In a manipulator's housing, one wheel passes the forearm's motion from one roller chain to another and joins both to a counterweight. Distances run along its shaft from the housing's middle plane. The chains are 05B-1, 8 mm pitch, in planes at 24.25 and 43.45, and must run 1:1 with 20-tooth sprockets; each pulls up to 923 N. A 20 mm shaft enters from outside as far as 27.5, with two flats 90° apart at 33.85 for M6 set screws, and brings up to 9 N m. Its 20 × 32 × 7 bearing begins at 53.

From the other side comes a second shaft, turning independently, with a 15 mm pilot from −19 to 27. It runs inside the wheel in two 15 × 24 × 5 bearings and must be held straight. Beside it, 37.6 mm from the shaft's axis, turn rope pulleys 42.6 across; their ropes, 1.2 and 1.6 mm thick, must not jump off. Make 60 a year.

Two jobs meet here: linking two chains, and keeping two separate shafts in one line. I make it in one piece of 303 stainless, turned first and toothed afterwards. Both rows have 20 teeth, 2.8 wide, and can be cut in one set-up, which keeps them in step.

For the second shaft a hub runs from the inner chain row back to −19. Its 24 mm bore takes one pilot bearing at each end, with their centres 41 mm apart, so the pair resists bending.

The hub is 31.4 across. That leaves 3.7 mm of wall round the bearings and 0.6 mm to the pulleys' rims, less than a rope's thickness, so the hub itself keeps the ropes in.

Between the rows the body is 36 across and carries two M6 threads over the flats. A narrow nose ends at 53 and touches only the outer bearing's inner ring.

The part in FreeCAD (millimetres):

```python
"""Weight sprocket. The elbow's. Its long hub holds the two pilot bearings far apart, as they carry the bending of both weight shafts."""

import math
import FreeCAD as App
import Part
from FreeCAD import Vector


def sin(angle):
    return math.sin(math.radians(angle))


def cos(angle):
    return math.cos(math.radians(angle))


def polar(radius, angle, about=(0, 0)):
    return about[0] + radius * cos(angle), about[1] + radius * sin(angle)


LEAD = 0.3  # lead-in chamfer
SLIP = 0.03
SEAT_GRIP = 0.012  # of a bearing in the middle of its N7 seat
WEIGHT_BEARING = (20, 32, 7)
PILOT_BEARING = (15, 24, 5)
PULLEY_R = 19
PULLEY_RIM = 2.3
KEEPER_GAP = 0.6
CORNER_PIN = (11, -36)
ARM_W = 38.1
CHAIN_PITCH = 8
TEETH, TOOTH_W, TIP_R, SEAT_R, FLANK = 20, 2.8, 27.2, 2.55, 25
CHAIN_R = CHAIN_PITCH / 2 / sin(180 / TEETH)
SPROCKET_L = 6.6
ROW = 9.6  # half the distance between this wheel's two chains
TUBE_CHAIN_Z = ARM_W / 2 + SPROCKET_L - TOOTH_W / 2
ARM_CHAIN_Z, LEG_CHAIN_Z = TUBE_CHAIN_Z + ROW, TUBE_CHAIN_Z + 2 * ROW
WEIGHT_SEAT_Z = 53
PILOT_Z = -19
PILOT_END = 27
PILOT_HUB_R = round(math.hypot(*CORNER_PIN) - PULLEY_R - PULLEY_RIM - KEEPER_GAP, 1)  # keeps the ropes on the corner pulleys


def section(*corners):
    """Half section of a turned piece through corners (radius, z), or (radius, z, chamfer)."""
    points = []
    for before, corner, after in zip(corners[-1:] + corners, corners, corners[1:] + corners[:1]):
        here = Vector(corner[0], 0, corner[1])
        if len(corner) > 2:
            points += [here + (Vector(p[0], 0, p[1]) - here).normalize() * corner[2] for p in (before, after)]
        else:
            points.append(here)
    return Part.Face(Part.makePolygon(points + points[:1]))


Z = Vector(0, 0, 1)


def seat_d(bearing):
    return bearing[1] - SEAT_GRIP


def inner_ring_d(bearing):
    return bearing[0] + 0.32 * (bearing[1] - bearing[0])


def tooth_gaps():
    start = polar(SEAT_R, FLANK + 90, (CHAIN_R, 0))
    flare = polar(7, FLANK, start)
    upper, lower = Vector(*start), Vector(start[0], -start[1])
    upper_flare, lower_flare = Vector(*flare), Vector(flare[0], -flare[1])
    gap = Part.Face(Part.Wire([
        Part.Arc(upper, Vector(CHAIN_R - SEAT_R, 0, 0), lower).toShape(),
        Part.LineSegment(lower, lower_flare).toShape(),
        Part.LineSegment(lower_flare, upper_flare).toShape(),
        Part.LineSegment(upper_flare, upper).toShape(),
    ]))
    return [gap.rotated(Vector(), Z, 360 * k / TEETH) for k in range(TEETH)]


def tooth_row(z):
    """The corners of a row of teeth in a sprocket's section, from below."""
    return [(TIP_R, z - TOOTH_W / 2, 0.5), (TIP_R, z + TOOTH_W / 2, 0.5)]


WEIGHT_HUB_R, WEIGHT_SCREW_Z, DRIVE_SCREWS = 18, ARM_CHAIN_Z, (180, 90)
WEIGHT_BORE_R, WEIGHT_FACE_Z = (WEIGHT_BEARING[0] + SLIP) / 2, TUBE_CHAIN_Z - TOOTH_W / 2


def weight_sprocket(inner_end):
    """Joins the leg chain to the tube chain and to a weight shaft."""
    rows, half, nose = (TUBE_CHAIN_Z, LEG_CHAIN_Z), TOOTH_W / 2, inner_ring_d(WEIGHT_BEARING) / 2
    part = section(*inner_end, *tooth_row(rows[0]), (WEIGHT_HUB_R, rows[0] + half), (WEIGHT_HUB_R, rows[1] - half), *tooth_row(rows[1]),
                   (nose, rows[1] + half), (nose, WEIGHT_SEAT_Z, LEAD), (WEIGHT_BORE_R, WEIGHT_SEAT_Z, LEAD)).revolve(Vector(), Z, 360)
    for gap in tooth_gaps():
        part = part.cut(gap.extrude(Z * WEIGHT_SEAT_Z))
    for angle in DRIVE_SCREWS:
        outward = Vector(*polar(1, angle))
        part = part.cut(Part.makeCylinder(6 / 2, 10 + 1, outward * (WEIGHT_HUB_R - 10) + Z * WEIGHT_SCREW_Z, outward))
    return part


seat = seat_d(PILOT_BEARING) / 2

result = weight_sprocket([(WEIGHT_BORE_R, PILOT_END), (seat, PILOT_END), (seat, PILOT_Z, LEAD), (PILOT_HUB_R, PILOT_Z, 0.5), (PILOT_HUB_R, WEIGHT_FACE_Z)])
Part.show(result)
```
